Behind a robot joint's motor we need a carrier for the brake solenoid and one side of the drive board. Use the joint's axis as centre, with 0° toward the brake.

It stands on three M2.5 pillars at 32.5 mm radius, at 35, 135 and 225°. The solenoid has an M8x0.75 nose 2.5 mm long and must stand at 29 mm, 0°. The board needs an M2.5 post at 35.5 mm, 180°; its other posts screw into the pillars.

Four things pass through: the joint's wire bundle in the centre, in a slit grommet for a 9 mm hole; motor leads 6 mm thick at 31 mm, 325°; a hand on the encoder plug below, at 38 mm, 280°; and a heat block from x = -37 to -19 and y = -18.5 to -5.5. The bundle's plugs are too big for the hole, yet the carrier must come off with them on. The whole unit slides through an 83 mm bore. Loads are a few newtons. Make 1,800 a year.

With loads this small, the openings decide the shape. A flat plate does it all: 5052-H32, 2.5 mm thick, laser-cut in one outline and then tapped.

- It is 77 mm across, so it passes the 83 mm bore with 3 mm all round.
- The thickness equals the solenoid's nose and gives its M8x0.75 thread about three turns. A tapped hole at 29 mm sets it over the brake without a bracket.
- A 4 mm slot runs from the 9 mm centre hole to the rim at 85°. With the grommet out, the wires leave sideways and their plugs stay on.
- The motor leads and the encoder plug get notches open to the rim, so the plate lifts off past them.
- The heat block's notch leaves 0.5 mm round it.
- Three 2.9 mm holes fit the pillars, and one M2.5 thread takes the separate board post.

The model, in build123d:

```python
"""Large drive plate."""

import math
from types import SimpleNamespace as Sizes
from typing import NamedTuple
from build123d import *

PITCH = {2: 0.4, 2.5: 0.45, 3: 0.5, 4: 0.7, 5: 0.8, 6: 1, 8: 1.25}
CLEAR = {2: 2.2, 2.5: 2.9, 3: 3.4, 4: 4.5, 5: 5.5, 6: 6.6, 8: 9}
LARGE = Sizes(
    name="Large", gear="Large", size=25, gear_rated=87, rated=135, peak=204, tilt=156, motor_torque=1.95, motor_amps=16, motor_rpm=3000,
    output_z=4, output_d=62, output_t=14, output_pcd=46, output_m=6, output_n=8, output_thread=10.6, output_screw=16, roller=3.5,
    case_d=85, spline_d=85, spline_z=40, spline_t=10, spline_pcd=75, spline_turn=15, spline_screw=45, cup_d=63.5, boss_d=40,
    m=4, flange_d=97, flange_t=11, mount_pcd=91, mount_n=12, mount_screw=16, dowel_angles=(82.5, 277.5), ledge_t=7, can_d=82, carrier_m=3, carrier_screw=10, carrier_pcd=76,
    stator_d=70, stack=28, winding=5, gap_d=51, rotor_bore=40, rim=2,
    bearing="6805", shaft_d=25, bearing_d=37, bearing_t=7, seal_d=32, seal_t=4, shaft_bore=20.5,
    retainer_bore=34, retainer_d=51, retainer_t=2.5, retainer_pcd=44, retainer_m=2.5, retainer_screw=8,
    tube_d=19, tube_bore=14, tube_seal_d=27, tube_bearing="6703", journal_d=17, tube_bearing_d=23,
    wheel_root=22, spoke=7, pin_r=29, code_d=42, pillar_r=32.5, leads_r=31, leads_d=6, reader_r=38, board_r=43.5, grip_d=3.2,
    press=0.03, clip_t=1.5, clip_groove=26.6, clip_w=3.2, lining_d=40, clutch_force=170, clutch_d=37, clutch_strip=2 * 0.3,
    reader="iC-MU150", code_pole=1.5, motor_pairs=40,
    bus_amps=9, notch=7, sockets=dict(brake=11.5, port=25.5, motor=-16, encoders=-32),
    grams=dict(case=470, output=320, spline=190, cup=70, cam=152, stack=310, windings=85, rotor=165, preload=0.45, clutch=2.1, tube_bearing=4))
SMALL = Sizes(
    name="Small", gear="Small", size=17, gear_rated=31, rated=29, peak=70, tilt=64, motor_torque=0.42, motor_amps=4.4, motor_rpm=3800,
    output_z=2, output_d=42, output_t=9, output_pcd=30, output_m=4, output_n=8, output_thread=6.8, output_screw=10, roller=2.5,
    case_d=62, spline_d=60, spline_z=32.5, spline_t=6.5, spline_pcd=54, spline_turn=15, spline_screw=35, cup_d=43.2, boss_d=27.2,
    m=3, flange_d=70, flange_t=8, mount_pcd=65, mount_n=9, mount_screw=12, dowel_angles=(), ledge_t=5, can_d=58, carrier_m=2, carrier_screw=8, carrier_pcd=54,
    stator_d=50, stack=14, winding=4, gap_d=35, rotor_bore=26, rim=1.6,
    bearing="6803", shaft_d=17, bearing_d=26, bearing_t=5, seal_d=23, seal_t=3, shaft_bore=12.5,
    retainer_bore=23.5, retainer_d=36, retainer_t=2, retainer_pcd=32, retainer_m=2, retainer_screw=6,
    tube_d=11, tube_bore=7, tube_seal_d=17, tube_bearing="6700", journal_d=10, tube_bearing_d=15,
    wheel_root=15, spoke=5, pin_r=19.6, code_d=30, pillar_r=22.5, leads_r=22, leads_d=4, reader_r=28, board_r=37, grip_d=2.2,
    press=0.025, clip_t=1.2, clip_groove=19, clip_w=2.6, lining_d=28, clutch_force=60, clutch_d=27, clutch_strip=2 * 0.18,
    reader="iC-MU", code_pole=1.28, motor_pairs=32,
    bus_amps=4, notch=5, sockets=dict(brake=8.8, port=19.4, light=31.3, motor=-14, encoders=-27.5),
    grams=dict(case=235, output=95, spline=65, cup=28, cam=55, stack=69, windings=43, rotor=49, preload=0.3, clutch=0.7, tube_bearing=1.9))
SOLENOID_M = 8
SOLENOID_PITCH = 0.75
PILLAR_M = 2.5
PILLAR_ANGLES = (35, 135, 225)
LEADS_ANGLE, READER_PLUG_ANGLE = 325, 280
DRIVE_PLATE_T = 2.5
GROMMET_HOLE = 9
BUS_SLOT = 4
BUS_SLOT_ANGLE = 85
PAD_AT = (-23.5, -12)
PAD_SIZE = (9, 13, 1.1)
HEAT_LEG = 9
UP, DOWN = (0, 0, 1), (0, 0, -1)


def sin(angle):
    return math.sin(math.radians(angle))


def cos(angle):
    return math.cos(math.radians(angle))


def tan(angle):
    return math.tan(math.radians(angle))


def polar(r, angle, z=0):
    return (r * cos(angle), r * sin(angle), z)


class Drilled(NamedTuple):
    at: tuple  # the middle of its mouth
    way: tuple  # into the metal
    d: float
    deep: float  # at full diameter
    blind: bool = False  # ends in the drill's point
    tap: float = 0
    pitch: float = 0
    thread: float = 0  # depth
    counter: tuple = ()  # diameter and depth of a counterbore
    sink: float = 0  # diameter of a countersink
    ream: bool = False


def tapped(at, way, m, thread, blind=True, pitch=0, counter=()):
    pitch = pitch or PITCH[m]
    return Drilled(at, way, round(m - pitch, 2), thread + blind * (1.5 * pitch + 0.25), blind, m, pitch, thread, counter)


def cutters(holes):
    solids = []
    for hole in holes:
        r = (hole.tap or hole.d) / 2
        side = [(r, -1)]
        if hole.counter:
            side = [(hole.counter[0] / 2, -0.01), (hole.counter[0] / 2, hole.counter[1]), (r, hole.counter[1])]
        if hole.sink:
            side = [(hole.sink / 2 + 0.2, -0.2), (r, hole.sink / 2 - r)]
        if hole.tap and hole.blind:
            side += [(r, hole.thread), (r := hole.d / 2, hole.thread)]
        end = [(r, hole.deep), (0, hole.deep + r / tan(70))] if hole.blind else [(r, hole.deep + 0.01), (0, hole.deep + 0.01)]
        outline = Wire.make_polygon([(a, 0, b) for a, b in [(0, side[0][1]), *side, *end]])
        solids.append(Plane(hole.at, z_dir=hole.way).location * Solid.revolve(Face(outline), 360, Axis.Z))
    return solids


def board_screws(d):
    """Posts on two of the pillars carry the drive board; the large one has a third, in the drive plate."""
    return [polar(d.pillar_r, a)[:2] for a in PILLAR_ANGLES[1:]] + ([] if d is SMALL else [(2.5 - d.reader_r, 0)])


HEAT_X = [PAD_AT[0] - PAD_SIZE[0] / 2 - HEAT_LEG, PAD_AT[0] - PAD_SIZE[0] / 2, PAD_AT[0] + PAD_SIZE[0] / 2]  # the leg's back and front, and the head's front


def heat_block_room(front=HEAT_X[2], play=0.5):
    with BuildSketch() as notch:
        with Locations((front + play, PAD_AT[1])):
            RectangleRounded(LARGE.board_r, PAD_SIZE[1] + 2 * play, 1, align=(Align.MAX, Align.CENTER))
    return notch.sketch


def drive_plate_sketch(d):
    """No wider than the motor, so that the module passes the housing's neck with its brake on."""
    with BuildSketch() as flat:
        Circle(d.reader_r + 0.5)
        with Locations(polar(d.leads_r + 6, LEADS_ANGLE)):
            SlotCenterToCenter(12, d.leads_d + 2, rotation=LEADS_ANGLE, mode=Mode.SUBTRACT)
        with Locations(polar(d.reader_r, READER_PLUG_ANGLE)):
            RectangleRounded(14, 12, 2, rotation=READER_PLUG_ANGLE, mode=Mode.SUBTRACT)  # over the encoder plug's latch
        Circle(GROMMET_HOLE / 2, mode=Mode.SUBTRACT)
        Rectangle(d.board_r, BUS_SLOT, BUS_SLOT_ANGLE, (Align.MIN, Align.CENTER), Mode.SUBTRACT)  # the plate comes off the bus with its plug on
        if d is LARGE:
            add(heat_block_room(), mode=Mode.SUBTRACT)
        with Locations(*[polar(d.pillar_r, a) for a in PILLAR_ANGLES]):
            Circle(CLEAR[PILLAR_M] / 2, mode=Mode.SUBTRACT)
    return flat.sketch


def drive_plate_holes(d):
    return [*(tapped((x, y, DRIVE_PLATE_T), DOWN, PILLAR_M, DRIVE_PLATE_T, False) for x, y in board_screws(d)[2:]),
            tapped((d.pin_r, 0, DRIVE_PLATE_T), DOWN, SOLENOID_M, DRIVE_PLATE_T, False, SOLENOID_PITCH)]


sketch = drive_plate_sketch(LARGE)
thickness = DRIVE_PLATE_T
holes = drive_plate_holes(LARGE)

with BuildPart() as piece:
    extrude(sketch, thickness, UP)
    if holes:
        add(cutters(holes), mode=Mode.SUBTRACT)

result = piece.part
```
